On each side of a small model chassis, this part hangs a swinging wheel carrier from the deck.

Take the cross axle through the deck as datum:
- That axle is 4.7 mm across and passes through this part.
- A pin 16 mm behind it, at the same height, also ties the part to the deck.
- The carrier's hinge pin is 24 mm straight below the axle.
- Pins need 4.9 mm holes with recesses 6.2 x 0.8 mm at both faces.
- One more such hole is wanted 8 mm below the hinge, for the owner's attachments.

Room: the deck's top is 3.9 mm above the datum, and nothing may hang lower than 37 mm below it. From the deck's side face there are 18 mm outward to the tyre. A wheel spacer 7.2 mm across runs 16 mm behind the hinge and rises 3.4 mm.

Load: about 7 N upward at the hinge when someone presses on the deck. The same part should serve left and right. Yearly need: 30,000.

The axle stands straight above the hinge, so a straight leg between them takes the 7 N along its length. A short arm reaches back to the second deck pin; two fixings 16 mm apart stop the part turning. That makes an L with three holes along the top and five down the leg, all on an 8 mm pitch.

It is 7.4 mm wide and 7.8 mm thick. The foot ends 35.7 mm below the datum, inside the 37 mm limit, and the leg's rear edge stays over 8 mm from the wheel spacer.

Both faces have the same recesses and pockets, so one piece fits either side of the chassis.

I mould it in ABS, for stiffness and steady hole sizes, in a two-plate mould parted at the top face. Pockets 3 mm deep in both faces between the holes leave a 1.8 mm web, which keeps the plastic thin enough not to sink. The outside has 0.5 degrees of draft.

CAD program (CadQuery, mm):

```python
"""L-beam, lying flat. The origin is the middle of the axle's hole; on the chassis +Y is up, -X is behind and Z runs across.
The mould parts at the +Z face."""

import math
import cadquery as cq

PITCH = 8
THICK = 7.8  # of a beam, along its holes
BEAM_W = 7.4
HOLE_D = 4.9
RECESS_D = 6.2
RECESS_DEPTH = 0.8
LAND = THICK / 2 - RECESS_DEPTH  # from the middle of a hole to the floor of its recess
END_GAP = PITCH - THICK  # a beam is this much thinner than a pitch; here it takes the recess cutter past the face
DRAFT = 0.5
SLOPE = math.tan(math.radians(DRAFT))
L_BEAM_HOLES = [(k * PITCH, 0) for k in (-2, -1)] + [(0, -k * PITCH) for k in range(5)]
POCKET_W = 5.2
POCKET_DEPTH = 3
POCKET_DRAFT = 1
BOSS_D = 7.2
FACES = [cq.Location((0, 0, THICK / 2)), cq.Location((0, 0, -THICK / 2), (1, 0, 0), 180)]  # of a beam, z outward


def pin_hole():
    """The standard pin hole along z, with a recess at each mouth; it is drafted from its middle, where two core pins meet."""
    end = LAND + RECESS_DEPTH + END_GAP
    return (
        cq.Workplane("XZ")
        .polyline(
            [
                (0, 0),
                (HOLE_D / 2, 0),
                (HOLE_D / 2 + LAND * SLOPE, LAND),
                (RECESS_D / 2, LAND),
                (RECESS_D / 2 + 2 * SLOPE, end),
                (0, end),
            ]
        )
        .close()
        .revolve(360, (0, 0, 0), (0, 1, 0))
        .mirror("XY", union=True)
    )


def pocket_round_bosses(length, width, depth, bosses):
    """A drafted pocket from z = 0 down, in which the bosses of a row of holes along x are left standing."""
    growth = depth * math.tan(math.radians(POCKET_DRAFT))
    pocket = cq.Workplane("XY").rect(length, width).extrude(-depth, taper=POCKET_DRAFT)
    for k in range(bosses):
        x = (k - (bosses - 1) / 2) * PITCH
        pocket = pocket.cut(
            cq.Workplane(obj=cq.Solid.makeCone(BOSS_D / 2 + growth, BOSS_D / 2, depth, cq.Vector(x, 0, -depth)))
        )
    return pocket


def outline(path, r, z):
    """The L-shaped outline at height z, r away from the lines through the holes."""
    left, bottom = path[0][0], path[-1][1]
    c = r * math.sqrt(0.5)
    return (
        cq.Workplane("XY", origin=(0, 0, z))
        .moveTo(left, r)
        .lineTo(0, r)
        .threePointArc((c, c), (r, 0))
        .lineTo(r, bottom)
        .threePointArc((0, bottom - r), (-r, bottom))
        .lineTo(-r, -r)
        .lineTo(left, -r)
        .threePointArc((left - r, 0), (left, r))
        .close()
        .val()
    )


path = L_BEAM_HOLES

hole, pocket = pin_hole(), pocket_round_bosses(PITCH / 2, POCKET_W, POCKET_DEPTH, 2)
steps = list(zip(path, path[1:]))
links = [
    cq.Location(((a[0] + b[0]) / 2, (a[1] + b[1]) / 2, 0), (0, 0, 1), 90 * (a[0] == b[0])) for a, b in steps
]
part = cq.Workplane(
    obj=cq.Solid.makeLoft(
        [
            outline(path, BEAM_W / 2 - THICK * SLOPE, -THICK / 2),
            outline(path, BEAM_W / 2, THICK / 2),
        ],
        True,
    )
)
for link in links:
    for face in FACES:
        part = part.cut(cq.Workplane(obj=pocket.val().moved(link * face)))
for x, y in path:
    part = part.cut(hole.translate((x, y, 0)))

result = part
```
